Job: connect one pole of a battery cell to the circuit board beneath it. The same part must fit a positive button, 7 mm across, and a flat negative end. The button stands 0.5 mm out of the can, which is the negative pole; a card ring, 0.3 mm thick, 18 mm across and with an 8 mm hole, is glued on around the button first and insulates the can from the part. Each battery has two, which makes 100,000 a year.

Measure from the cell's end face and the board's top. The cell's axis is 10 mm up. The board is 1.6 mm thick and has a plated slot, 10.8 x 0.7 mm, parallel to the end face and centred 3 mm out from it. The joint is soldered from below.

The part is welded to the cell first, with both electrodes on the same side. The cell is then lowered onto a foam pad 1.0 mm thick, which ends up pressed to 0.8 mm. The foam lets the cell move a little in service. An insulating card covers the cell's end down to 1.5 mm above the board. Current is 3.2 A.

The tab has to survive small movements of the cell without loading its solder joint. So it doesn't run straight down: it steps out over the board to the slot, 3 mm from the cell, and this step can flex. It is too short for that: in 0.3 mm steel that yields at 250 MPa, 3 mm gives at best 0.025 mm up or down, and by then the joint carries 12.5 N. When the cell sinks, its flat end also keeps the bend from turning, and the step gives only half as much. A cell that moves 0.1 mm on its foam therefore bends the step for good and loads the joint, so the tab misses this need. Thinner strip doesn't cure it: at 0.1 mm the step would still give only 250 x 3² / (3 x 200,000 x 0.1) = 0.04 mm when the cell sinks.

I find no cure with the slot 3 mm out, so I ask the lead engineer to decide whether it can move to 8.5 mm out. An 8.5 mm step gives 250 x 8.5² / (3 x 200,000 x 0.3) = 0.10 mm even when the cell sinks, and the joint then carries 9 N. There the slot clears the capacitor's base by 1.2 mm, and the battery's sleeve still covers the tab. Until that is decided the tab keeps to the slot at 3 mm, and neither tab nor board should be made.

I use nickel-plated steel strip, 10 x 0.3 mm, for welding and soldering. In the slot it has 0.4 mm at each end and 0.2 mm on each face. The toe ends flush with the board's underside. When the cell first touches its foam, the toe is already 1.4 mm into the slot, so it guides the cell down.

A 0.8 mm slit runs from the top edge to 3 mm below the cell's axis and sends the welding current through the cell. The strip keeps 2.76 mm² beside it, 1.2 A/mm² at 3.2 A.

Both bends have a 0.4 mm inner radius, and the upper one ends below the card. The tab is stamped and bent in a progressive die.

CAD program (CadQuery, mm):

```python
"""End tab. Its toe finds the slot before the cells touch their pads, and is soldered from below."""

import cadquery as cq

BOARD_T = 1.6
CELL_D = 18.4
PAD_T = 1
PAD_SINK = 0.2
CELL_UP = PAD_T - PAD_SINK + CELL_D / 2  # axis above the board
STRIP_T = 0.3
STRIP_W = 10
STRIP_R = 0.4
STRIP_TOP = CELL_UP + STRIP_W / 2
SLIT_W, SLIT_PAST = 0.8, 3  # a slit runs this far past each cell's axis and sends the welding current through the can
JOG_Y, JOG_Z = 3, 0.8  # an end tab steps out over the board, so that it can flex, and goes down through a plated slot

# The cell's end lies at y = 0, the board's top at z = 0
y0, y1 = JOG_Y - STRIP_T / 2, JOG_Y + STRIP_T / 2
z0, z1 = JOG_Z - STRIP_T / 2, JOG_Z + STRIP_T / 2

strip = (
    cq.Workplane("YZ")
    .polyline([
        (0, STRIP_TOP),
        (0, z0),
        (y0, z0),
        (y0, -BOARD_T),
        (y1, -BOARD_T),
        (y1, z1),
        (STRIP_T, z1),
        (STRIP_T, STRIP_TOP),
    ])
    .close()
    .extrude(STRIP_W / 2, both=True)
)

# Insides of the bends, then their outsides
strip = strip.edges(
    cq.selectors.NearestToPointSelector((0, STRIP_T, z1))
    + cq.selectors.NearestToPointSelector((0, y0, z0))
).fillet(STRIP_R)
strip = strip.edges(
    cq.selectors.NearestToPointSelector((0, 0, z0))
    + cq.selectors.NearestToPointSelector((0, y1, z1))
).fillet(STRIP_R + STRIP_T)

slit = (
    cq.Workplane("XZ", origin=(0, 0, STRIP_TOP))
    .slot2D(STRIP_W + 2 * SLIT_PAST, SLIT_W, 90)
    .extrude(-STRIP_T)
)

result = strip.cut(slit)
```
